- Clamps five heat pipes onto a copper plate at the foot of a processor cooler, and carries the tower above.
- Datum: centre of the top face of the steel bracket beneath; x runs along the pipes.
- Pipes: 6 mm diameter, axes 3.5 mm up, at y = 0, ±8.5 and ±17 mm. Beyond x = ±19.5 mm they bend upwards and need free space.
- Copper plate: 41 mm in x by 45 mm in y, top face 3.5 mm up.
- Bracket: four M3 screws rise at x = ±23, y = ±28.25 mm, reaching 6 mm up. Each passes on a spring's 69 N, or about 140 N when the tower is pushed, plus prying from the bracket's arms.
- Brace: its floor lies 10 mm up. Two M2.5 screws enter from the front at x = ±13 mm, 5.6 mm up, from a face at y = -31 mm, reaching 4 mm in.
- Must take solder at up to 160 °C. Yearly need: 50,000.

Everything that matters here runs along the pipes, so one extruded section does most of the work: a grooved bridge between two end bars. The bar is 6063-T6, sawn to 52 mm and nickel plated so that it takes solder.

The grooves are 6.2 mm in diameter, giving a 0.1 mm solder gap, and 3.4 mm of metal remains over each pipe. The end bars are 5.5 mm wide and reach down to the bracket on either side of the copper plate.

Two milled notches narrow the bridge to 41 mm, which clears the rising pipes, while the bars keep their full 52 mm for the M3 screws at x = ±23 mm. The notch corners have a 2.5 mm radius for the cutter.

The M3 holes go right through, so the screws engage over nearly 6 mm, almost twice their diameter. The front holes are 6.2 mm deep and stop 4.7 mm short of the nearest groove.

CAD program (CadQuery, mm):

```python
"""Base block."""

import cadquery as cq

M2_5 = 2.5
M3 = 3
BRACKET_Z = 5.3
BRACKET_T = 2
BOLT_CHAMFER = 3.6
BLOCK_W, BLOCK_L, BLOCK_H, BLOCK_EDGE_R = 52, 62, 10, 1
BAR_W, WAIST_W, WAIST_R = 5.5, 41, 2.5
BOLT_X, BOLT_Y = 23, 28.25  # M3, through the end bars
TAB_SCREW_X, TAB_SCREW_DROP, TAB_HOLE_DEPTH = 13, 4.4, 6.2  # M2.5
PIPES = 5
PIPE_HOLE = 6.2
PIPE_PITCH = 8.5
PIPE_Z = 10.8
BLOCK_Z = BRACKET_Z + BRACKET_T
PIPE_YS = [(k - (PIPES - 1) / 2) * PIPE_PITCH for k in range(PIPES)]


def both_sides(half):
    """Corners of the side at +x, followed by their mirror image."""
    return half + [(-x, y) for x, y in reversed(half)]


# The extruded section: two end bars, and a grooved bridge over the pipes.
end, bar, split = BLOCK_L / 2, BLOCK_L / 2 - BAR_W, PIPE_Z - BLOCK_Z
side = cq.Workplane("YZ", origin=(-BLOCK_W / 2, 0, 0))
block = (
    side.polyline(both_sides([(bar, split), (bar, 0), (end, 0), (end, BLOCK_H)]))
    .close()
    .extrude(BLOCK_W)
    .edges("|X and (not >Z)")
    .fillet(0.4)
    .edges("|X and >Z")
    .fillet(BLOCK_EDGE_R)
)
grooves = side.pushPoints([(y, split) for y in PIPE_YS]).circle(PIPE_HOLE / 2).extrude(BLOCK_W)

waist = (
    cq.Workplane("XY")
    .rarray(WAIST_W + BLOCK_W, 1, 2, 1)
    .rect(BLOCK_W, BLOCK_L - 2 * BAR_W)
    .extrude(BLOCK_H)
    .edges("|Z")
    .fillet(WAIST_R)
)

result = (
    block.cut(grooves)
    .cut(waist)
    .copyWorkplane(cq.Workplane("XY").workplane(invert=True))
    .rarray(2 * BOLT_X, 2 * BOLT_Y, 2, 2)
    .cskHole(M3, BOLT_CHAMFER, 90)
    .copyWorkplane(cq.Workplane("XZ", origin=(0, -BLOCK_L / 2, 0)))
    .pushPoints([(x * TAB_SCREW_X, BLOCK_H - TAB_SCREW_DROP) for x in (1, -1)])
    .hole(M2_5, TAB_HOLE_DEPTH)
)
```
